Three inductive sensors must know where a lift's platen is. This part travels with the platen and passes in front of them at up to 250 mm/s.

Datum: the left of two M4 threads in the platen's front edge; heights from the platen's top at lift position zero.
- The threads are 15 mm apart, 6 mm below the top, in an edge 12 mm thick.
- The M12 sensors have a range of 4 mm. They look to the left, with their faces 12 mm left of the datum and their axes 32 mm in front of the edge.
- Their heights are -97, -73 and +388 mm.
- The lift travels from -30 to +396 mm.
- The lowest sensor must switch from about -22 down, the middle one from +2 down to the end of travel, and the top one from 388 up.
- Two a year.

The sensors reach their full range only on steel, so I choose 3 mm mild steel, laser-cut, bent once and painted. One leg, 40 mm long, lies against the platen's edge with two 4.5 mm holes. The other stands forward as the blade.

The blade's near face runs 2 mm from the sensors, half their range. It reaches 46 mm forward, which is 8 mm past the rim of a 12 mm barrel on an axis at 32 mm, so the whole face is covered.

The height follows from the switching points. The top edge is level with the platen and meets the upper sensor at +388. The lower edge must meet the middle sensor at +2, which puts it 75 mm down. That same edge reaches the lowest sensor at -22. At -30 the blade still covers the middle one, so its signal holds to the end of travel.

The model, in FreeCAD:

```python
"""Flag. Its foot lies against y = 0, and its top edge on z = 0.
The blade's left face lies on x = 0, 17 mm left of the datum thread; FLAG_X and FLAG_SCREWS are measured from the platen's middle."""

import math

import FreeCAD as App
import Part
from FreeCAD import Vector

PLATEN_T = 12
FLAG_X, FLAG_FOOT, FLAG_BLADE, FLAG_H, FLAG_T, FLAG_SCREWS = -59, 40, 46, 75, 3, (-42, -27)
BACK = Vector(0, 1, 0)
CLEARANCE = {3: 3.4, 4: 4.5, 5: 5.5, 6: 6.6, 8: 9}


def holes(points, way, d, depth):
    """Holes that enter at points, on a face that looks along way."""
    return [Part.makeCylinder(d / 2, depth, p, -way) for p in points]


def bend(centre, r):
    """The quarter arc of radius r from the blade to the foot."""
    k = r * math.sqrt(0.5)
    return Part.Arc(centre + Vector(-r, 0, 0), centre + Vector(-k, k, 0), centre + Vector(0, r, 0)).toShape()


t = FLAG_T
r = t  # inside radius of the bend
c = r + t
centre = Vector(c, -c, 0)

section = Part.Wire([
    Part.LineSegment(Vector(0, -FLAG_BLADE, 0), Vector(0, -c, 0)).toShape(),
    bend(centre, r + t),
    Part.LineSegment(Vector(c, 0, 0), Vector(FLAG_FOOT, 0, 0)).toShape(),
    Part.LineSegment(Vector(FLAG_FOOT, 0, 0), Vector(FLAG_FOOT, -t, 0)).toShape(),
    Part.LineSegment(Vector(FLAG_FOOT, -t, 0), Vector(c, -t, 0)).toShape(),
    bend(centre, r),
    Part.LineSegment(Vector(t, -c, 0), Vector(t, -FLAG_BLADE, 0)).toShape(),
    Part.LineSegment(Vector(t, -FLAG_BLADE, 0), Vector(0, -FLAG_BLADE, 0)).toShape(),
])
part = Part.Face(section).extrude(Vector(0, 0, -FLAG_H))
part = part.cut(holes([Vector(x - FLAG_X, 0, -PLATEN_T / 2) for x in FLAG_SCREWS], BACK, CLEARANCE[4], t))

result = part
Part.show(result)
```
